- Works the clamp of a wire terminal: it turns in place, its tip on a fixed brass bar, and draws a threaded yoke upwards.
- Heights count from the bar's top face, along the screw's axis.
- The yoke has an M3 thread, 0.5 pitch. Its top lies 2.2 high when open and 5.0 when shut.
- A plastic seat with a 3.3 mm wide gap for the shank has its upper face at 6.0. It should take a share of the screwdriver's push.
- Above it is room for a head 4.9 across, up to a collar at 7.2.
- The collar's bore is 3.6 mm, and the screw must never come out through it.
- Driven with a 0.6 x 3.5 mm blade at 0.6 N·m.
- Indoor cabinet, up to 65 °C.
- 600,000 a year.

At 600,000 a year the screw is cold headed from wire, slotted, and its M3 thread rolled. Boron steel 23MnB4 heads well and is then hardened to class 10.9, because 0.6 N·m has to pass through a small slot. Zinc plating protects it.

The shank is 6.1 mm long, so the head stops 0.1 mm above the seat. The tip meets the bar first; a hard push then lands on the seat.

The head is 4.5 mm across and overlaps the 3.6 mm collar bore by 0.45 mm all round, which keeps the screw captive. It is 1.0 mm high, with 0.1 mm left under the collar. The slot is 0.7 mm wide for the 0.6 mm blade, and 0.7 mm deep, leaving 0.3 mm of the head under it. A 0.3 mm chamfer at the tip starts the thread in the yoke.

CAD program (FreeCAD, mm):

```python
"""Clamp screw."""

import FreeCAD as App
import Part
from FreeCAD import Vector

THREAD = 3
SCREW_L = 6.1
HEAD_D = 4.5
HEAD_H = 1
SLOT_W = 0.7
SLOT_H = 0.7

shank = Part.makeCylinder(THREAD / 2, SCREW_L)
shank = shank.makeChamfer(0.3, [e for e in shank.Edges if e.CenterOfMass.z < 0.01])

head = Part.makeCylinder(HEAD_D / 2, HEAD_H, Vector(0, 0, SCREW_L))
head = head.makeFillet(0.2, [e for e in head.Edges if isinstance(e.Curve, Part.Circle)])

slot = Part.makeBox(
    HEAD_D + 1, SLOT_W, 2 * SLOT_H,
    Vector(-(HEAD_D + 1) / 2, -SLOT_W / 2, SCREW_L + HEAD_H - SLOT_H),
)

screw = shank.fuse(head).removeSplitter().cut(slot)

result = screw
Part.show(result)
```
